One side of a tall bicycle handlebar stands 79 mm from the middle and carries a hand. Heights count from the axis of the horizontal tube that the stem clamps: a steel sleeve with a 22.4 mm bore holds the upright from 25 mm below to 76 mm above, a 19 mm steel cross brace meets it at 98 mm, and at 119 mm its line turns outward by 76 degrees and runs on for 265 mm. Grips and controls for a 22.2 mm bar sit on that outer run, the nearest clamp starting 72 mm from the corner, and a rider may press 500 N down at 215 mm. The tube bender needs a radius of at least two diameters; 60,000 a year, in salt air.

Sleeve, controls and grip all want the same 22.2 mm, so one tube with a single bend does the whole job. I use S355 steel with a 2 mm wall.

The worst section is just outside the brace, where 500 N acts at about 206 mm: 103 N m on 590 mm³ is 175 MPa, half the yield. Welded aluminium would lose much of its strength beside the brace unless the whole bar were heat-treated again. Steel needs no such step and welds directly to the sleeve and the brace.

The bend has a radius of 50 mm, just over two diameters. It takes up 39 mm of the outer run, so it ends well before the first clamp at 72 mm. The brace then lands on the start of the bend. Powder coat after welding keeps the salt off.

The part in CadQuery (millimetres):

```python
"""Riser."""

import math

import cadquery as cq

INCH = 25.4
BAR_BEND = 76
BAR_BEND_R = 50
BAR_WALL = 2
BAR_D = 0.875 * INCH
RISER_FOOT = -25
RISER_H = 119
RISER_REACH = 265

bend = math.radians(BAR_BEND)
tangent = BAR_BEND_R * math.tan(bend / 2)  # from the corner to each end of the bend


def along(distance):
    """Point (x, z) on the bent leg, measured from the corner."""
    return distance * math.sin(bend), RISER_H + distance * math.cos(bend)


path = (
    cq.Workplane("XZ")
    .moveTo(0, RISER_FOOT)
    .lineTo(0, RISER_H - tangent)
    .tangentArcPoint(along(tangent), relative=False)
    .lineTo(*along(RISER_REACH))
)

result = (
    cq.Workplane("XY", origin=(0, 0, RISER_FOOT))
    .circle(BAR_D / 2)
    .circle(BAR_D / 2 - BAR_WALL)
    .sweep(path)
)
```
